Three servo motors drive a robot's wrist through gears in the elbow housing. We need the part that carries them and closes the grease-filled gear room.

Take the forearm's axis as origin, x across and y down, in mm. The motor centres are (-51.7, -66.2), (-51.7, 66.2) and (84, 0). Each motor weighs 9 kg, has a 130 square flange, a pilot 110 across and 3.5 high, four M8 clearance holes on a 145 circle and a pinion 60 across, and gives up to 17 N m. An O-ring of 105 bore and 2.5 cord seals each pilot.

The gear room is a 124 circle with a 68 circle round each motor centre; a flat machined seat surrounds it. The gears have 0.12 of flank play, which errors of position must not use up. Motors must come off singly, from behind. 1,500 a year.

One plate holds all three centres in a single milling set-up, so I laser-cut it from 16 mm S235 and mill the pilots. Sixteen gives the M8 motor threads two diameters.

Each pilot bore is 5.5 deep: 3.5 for the motor and 2 for the O-ring, squeezed from 2.5. A 64 hole behind it passes the 60 pinion.

Six of the seven M6 screws that hold the plate stand 46 from a motor's centre. That is outside the gear room's 34 radius and inside the O-ring. Their heads are sunk and stay 1 short of the motor's pilot, with 5.5 of steel under them.

The plate is bedded on the seat in a film of anaerobic flange sealant. The O-rings don't seal everything: four of the twelve M8 threads come out in the gear room, outside the rings, and grease would creep along them. All twelve motor screws therefore go in with medium-strength thread lock, which fills the threads and still lets a hand tool undo them. Each time a motor comes off, its threads are cleaned of grease and the thread lock is renewed.

Two 8 mm dowels locate the plate, in holes of 8.1. The play can shift a gear centre by about 0.06, which changes flank play by 2 × 0.06 × tan 20° = 0.04, about a third of what there is. The outline follows the motor flanges.

CAD program (build123d, mm):

```python
"""Motor plate."""

import math
from collections import namedtuple
from build123d import *

LEAD = 0.8
DRILL_POINT = 140
PITCH = {4: 0.7, 5: 0.8, 6: 1, 8: 1.25, 10: 1.5, 12: 1.75, 16: 2, 20: 2.5}
CLEAR = {4: 4.5, 5: 5.5, 6: 6.6, 8: 9, 10: 11, 12: 13.5, 16: 17.5, 20: 22}
GROOVE_H = 2
WRIST_MOTOR_X = 103
CASE_X = 119
WRIST_MOTOR_ANGLES = {"J4": 128, "J5": -128, "J6": 0}  # about the forearm's axis, from x upward
MODULE = 2
WRIST_TEETH = (28, 56)
WRIST_CENTRES = MODULE * sum(WRIST_TEETH) / 2
Motor = namedtuple("Motor", "across length flange circle screw pilot shaft shoulder tip key key_l end_screw rotor stack brake socket seams")
SMALL = Motor(130, 158, 12, 145, 8, 110, 19, 25, 58, 6, 20, 8, 66, (26, 98), (112, 142), 62, (34, 98))
PILOT_H = 3.5
PILOT_SEAT = PILOT_H + GROOVE_H  # an O-ring lies under each pilot
Drilling = namedtuple("Drilling", "face at d depth thread tap pitch seat ream sink", defaults=(0, 0, 0, None, False, 0))
Boring = namedtuple("Boring", "face at d depth fit", defaults=(True,))
WAYS = {"+X": (1, 0, 0), "-X": (-1, 0, 0), "+Y": (0, 1, 0), "-Y": (0, -1, 0), "+Z": (0, 0, 1), "-Z": (0, 0, -1)}


def side(way, x=0, y=0, z=0):
    """The plane through a point that looks the given way."""
    return Plane((x, y, z), x_dir=(0, 1, 0) if way[1] == "X" else (1, 0, 0), z_dir=WAYS[way])


def polar(r, angle, centre=(0, 0)):
    return centre[0] + r * math.cos(math.radians(angle)), centre[1] + r * math.sin(math.radians(angle))


def circle_of(r, count, start=None):
    return [polar(r, (180 / count if start is None else start) + 360 * k / count) for k in range(count)]


def tapped(face, at, size, deep, through=False):
    """Tapped holes; deep is the thread's length, or the wall's if they go through."""
    pitch = PITCH[size]
    tap = deep + 2.5 * pitch * through
    return Drilling(face, at, round(size - pitch + 0.01, 1), tap + (0 if through else 2.5 * pitch), size, tap, pitch)


def cleared(face, at, size, wall, seat=None):
    """Clearance holes; seat is a counterbore's diameter and depth."""
    return Drilling(face, at, CLEAR[size], wall + 1, seat=seat)


def turned(outline, plane=Plane.XY):
    """A body of revolution about the plane's normal, from corners (radius, height) or (radius, height, fillet)."""
    with BuildPart() as part:
        revolve(Plane(plane.origin, plane.x_dir, -plane.y_dir) * rounded(outline), Axis(plane.origin, plane.z_dir))
    return part.part


def rounded(outline):
    """A polygon from corners (x, y) or (x, y, fillet)."""
    points = [p[:2] for k, p in enumerate(outline) if p[:2] != outline[k - 1][:2]]
    turn = sum(a[0] * b[1] - a[1] * b[0] for a, b in zip(points, points[1:] + points[:1]))
    with BuildSketch() as sketch:
        Polygon(*(points if turn > 0 else points[::-1]), align=None)
        for x, y, radius in (p for p in outline if len(p) == 3):
            fillet(sketch.vertices().sort_by_distance((x, y, 0))[0], radius)
    return sketch.sketch


def cutters(cuts):
    """What the listed bores and holes take away."""
    bodies = []
    for cut in cuts:
        r = cut.d / 2
        if isinstance(cut, Boring):
            outline = [(0, 0), *([(r + LEAD, 0), (r, -LEAD)] if cut.fit else [(r, 0)]), (r, -cut.depth), (0, -cut.depth)]
        else:
            mouth = [(0, 0), (r, 0)]
            if cut.thread:
                mouth = [(0, 0), (cut.thread / 2, 0), (cut.thread / 2, -cut.tap), (r, -cut.tap)]
            if cut.seat:
                mouth = [(0, 0), (cut.seat[0] / 2, 0), (cut.seat[0] / 2, -cut.seat[1]), (r, -cut.seat[1])]
            if cut.sink:
                mouth[1:2] = [(cut.sink / 2, 0), (mouth[1][0], mouth[1][0] - cut.sink / 2)]
            outline = [*mouth, (r, -cut.depth), (0, -cut.depth - r / math.tan(math.radians(DRILL_POINT / 2)))]
        body = turned(outline)
        bodies += [cut.face.location * Pos(*at) * body for at in cut.at]
    return bodies


def machine(*cuts):
    """Takes bores and holes out of the part that is being built."""
    add(cutters(cuts), mode=Mode.SUBTRACT)


def motor_bolts(motor, centre=(0, 0)):
    return [(centre[0] + x, centre[1] + y) for x, y in circle_of(motor.circle / 2, 4)]


WRIST_MOTORS = {axis: polar(WRIST_CENTRES, -angle) for axis, angle in WRIST_MOTOR_ANGLES.items()}
PLATE_SCREWS = [polar(46, turn - angle, WRIST_MOTORS[axis]) for axis, angle in WRIST_MOTOR_ANGLES.items() for turn in (-50, 50)] + [(44, -84)]
PLATE_DOWELS = [(24, -104), (-100, 0)]


def motor_plate_outline():
    (y, z), far, half = WRIST_MOTORS["J5"], WRIST_CENTRES, SMALL.across / 2
    return rounded([(y - half, -z - half, 14), (y + half + 6, -z - half, 20), (far + 24, -half - 12, 40), (far + half, -half, 14),
                    (far + half, half, 14), (far + 24, half + 12, 40), (y + half + 6, z + half, 20), (y - half, z + half, 14)])


MOTOR_PLATE_T = CASE_X - WRIST_MOTOR_X
MOTOR_PLATE = {
    "pilots": Boring(side("+Z", z=MOTOR_PLATE_T), list(WRIST_MOTORS.values()), SMALL.pilot, PILOT_SEAT),
    "motor screws": tapped(side("+Z", z=MOTOR_PLATE_T), [at for centre in WRIST_MOTORS.values() for at in motor_bolts(SMALL, centre)], 8, MOTOR_PLATE_T, through=True),  # four come out in the gear room; thread lock on the screws seals them
    "screws": cleared(side("+Z", z=MOTOR_PLATE_T), PLATE_SCREWS, 6, MOTOR_PLATE_T, seat=(11, 10.5)),
    "dowels": Drilling(side("+Z", z=MOTOR_PLATE_T), PLATE_DOWELS, 8.1, MOTOR_PLATE_T + 1, ream=True),
    "edge holes": tapped(side("-X", WRIST_MOTORS["J5"][0] - SMALL.across / 2, 0, MOTOR_PLATE_T / 2), [(-40, 0), (40, 0)], 6, 8),
}
PINION_WAY = 64

with BuildPart() as part:
    with BuildSketch():
        add(motor_plate_outline())
        with Locations(list(WRIST_MOTORS.values())):
            Circle(PINION_WAY / 2, mode=Mode.SUBTRACT)
    extrude(amount=MOTOR_PLATE_T)
    machine(*MOTOR_PLATE.values())

result = part.part
```
